This part closes the front of a small air cylinder and guides its rod. Lint settles outside; inside there is air at up to 7 bar. Datum: inner end, z outward, in mm.

- The barrel's seat is 13.5 in diameter. It opens over a 30° ramp to 14 at z=5.3. A circlip groove starts at z=6.3.
- Air enters the seat through a 1.5 hole in the wall, centred at z=0.5.
- The rod is 5.95 in diameter and moves 15. It presses sideways with up to 78 N.
- At the end of each outward stroke a 10 mm polyurethane washer on the piston lands on z=0 with up to 93 N.
- Bought rings to be housed: O-ring 6 × 1.5 on the rod, O-ring 11.5 × 1 in the barrel, split PTFE guide ring 6 × 8 × 2.5.

We build 1,000 a year.

Three ring grooves must share one axis, or the rod will bind. So the head is turned from 6061-T6 with seat, bore and grooves cut in one chucking, then anodised.

The guide ring sits outermost, where it carries the side load and keeps lint off the rod seal behind it. The bore is 6.3 mm, so metal never touches the rod. The rod seal's groove squeezes its 1.5 mm cord by a tenth, which keeps drag low. The outer seal does not slide and is squeezed by a fifth.

The inner end is a nose of 10.5 mm, 1.6 mm long. It leaves a ring-shaped gap 1.5 mm wide, through which air from the wall reaches the piston even when the washer rests on the nose.

A conical rim seats on the barrel's ramp and fixes the depth. At 6.2 mm long, the head ends 0.1 mm short of the circlip groove.

The part in CadQuery (millimetres):

```python
"""Cylinder head. Shuts the bore and guides the rod; the guide ring stands outside the rod seal and keeps lint off it.
z = 0 is the end of its nose"""

from math import radians, tan
import cadquery as cq

LEAD = 0.3  # lead-in on small bores and shaft ends
BARREL_LENGTH = 32
HEAD_SEAT = 13.5
CLIP_BORE, CLIP_BORE_Z = 14, 29  # the head seal passes the circlip's groove untouched here
CLIP_GROOVE_WIDTH = 1.1
CLIP_EDGE = 0.9
CLIP_PLAY = 0.1  # between head and groove
SEAL_LEAD_ANGLE = 30
GUIDE_RING = 1
GUIDE_GROOVE_WIDTH, RING_GROOVE_WIDTH, LAND, LAND_BREAK = 2.6, 1.8, 0.6, 0.2
LAND_PLAY = 0.3  # no metal rubs on bore or rod
GLAND = 1.35  # squeezes the cord of a sliding seal by a tenth
HEAD_PLAY, RIM_PLAY, NOSE, NOSE_LENGTH = 0.08, 0.1, 10.5, 1.6
HEAD_GROOVE = 11.9
HEAD_GROOVE_WIDTH = 1.4
HEAD_GROOVE_Z = 3.2
ROD, ROD_PLAY = 6, 0.05
LEAD_SLOPE = tan(radians(SEAL_LEAD_ANGLE))
RING_Z = LAND + RING_GROOVE_WIDTH / 2  # from the face that piston and head turn to each other
GUIDE_RING_Z = 2 * LAND + RING_GROOVE_WIDTH + GUIDE_GROOVE_WIDTH / 2
HEAD_LENGTH = 3 * LAND + RING_GROOVE_WIDTH + GUIDE_GROOVE_WIDTH
ROD_GROOVE, ROD_GUIDE_GROOVE = ROD - ROD_PLAY + 2 * GLAND, ROD + 2 * GUIDE_RING
CLIP_GROOVE_Z = BARREL_LENGTH - CLIP_EDGE - CLIP_GROOVE_WIDTH
HEAD_Z = CLIP_GROOVE_Z - CLIP_PLAY - HEAD_LENGTH


def turned(profile):
    """A solid of revolution about z from (radius, z) points."""
    return cq.Workplane("XZ").polyline(profile).close().revolve(360, (0, 0), (0, 1))


HEAD_OUTLINE = [  # (radius, z); the cone under its rim seats on the barrel's upper ramp
    (NOSE / 2 - LEAD, 0), (NOSE / 2, LEAD), (NOSE / 2, NOSE_LENGTH),
    ((HEAD_SEAT - HEAD_PLAY) / 2 - LEAD, NOSE_LENGTH), ((HEAD_SEAT - HEAD_PLAY) / 2, NOSE_LENGTH + LEAD),
    *[(d / 2, CLIP_BORE_Z - HEAD_Z - (CLIP_BORE - d) / 2 / LEAD_SLOPE) for d in (HEAD_SEAT - HEAD_PLAY, CLIP_BORE - RIM_PLAY)],
    ((CLIP_BORE - RIM_PLAY) / 2, HEAD_LENGTH),
]

head = (
    turned([(0, 0), *HEAD_OUTLINE, (0, HEAD_LENGTH)])
    .faces(">Z").workplane(origin=(0, 0, 0)).hole(ROD + LAND_PLAY)
    .edges("%CIRCLE").edges(cq.selectors.RadiusNthSelector(0)).chamfer(LAND_BREAK)
)

head = head.cut(
    cq.Workplane("XY", origin=(0, 0, HEAD_GROOVE_Z))
    .circle(HEAD_SEAT).circle(HEAD_GROOVE / 2)
    .extrude(HEAD_GROOVE_WIDTH / 2, both=True)
)
for root, width, z in ((ROD_GROOVE, RING_GROOVE_WIDTH, RING_Z), (ROD_GUIDE_GROOVE, GUIDE_GROOVE_WIDTH, GUIDE_RING_Z)):
    head = head.cut(cq.Workplane("XY", origin=(0, 0, z)).cylinder(width, root / 2))

result = head
```
